The brush roller of our robot vacuum has soft TPE fins moulded round a stiff middle. You are designing that middle.

The fins end at a diameter of 37 mm and should keep as much height as possible. Each end takes a cap with a 13.6 mm spigot, 8 mm long, and a 24 mm flange. The flanges' inner faces stand 168 mm apart. One cap is glued in and brings the drive torque: 0.06 N m running, 0.15 N m when something jams. A stone may push sideways at mid-length with 10 N. The fins have only a little clearance in their tunnel, so the roller mustn't bow noticeably.

Hot TPE is injected round the part, with a steel mandrel available inside. 200,000 a year.

A constant section with plugs in both ends is a tube, so I saw it from extruded ABS and need no mould. TPE grades that bond to ABS are common, and the cap can be glued to it.

The bore is 14 mm, which leaves 0.2 mm of glue gap round the 13.6 mm spigot. A 2 mm wall brings the outside to 18 mm, so 9.5 mm remains for the fins and their root. The length is 168 mm, from flange to flange.

With 10 N at mid-length the tube sees about 1.2 MPa and bows about 0.14 mm, taking its ends as simply held. A jam at 0.15 N m adds only 0.2 MPa of shear. A thicker wall would only take height from the fins or room from the spigots.

The mandrel fills the bore during overmoulding, so the wall doesn't have to resist the injection pressure by itself.

CAD program (FreeCAD, mm):

```python
"""Roller core."""

import FreeCAD as App
import Part
from FreeCAD import Vector

ROLLER_X = (-89, 80)

ROLLER_LENGTH = ROLLER_X[1] - ROLLER_X[0] - 1

core = Part.makeCylinder(18 / 2, ROLLER_LENGTH).cut(Part.makeCylinder(14 / 2, ROLLER_LENGTH))

result = core
Part.show(result)
```
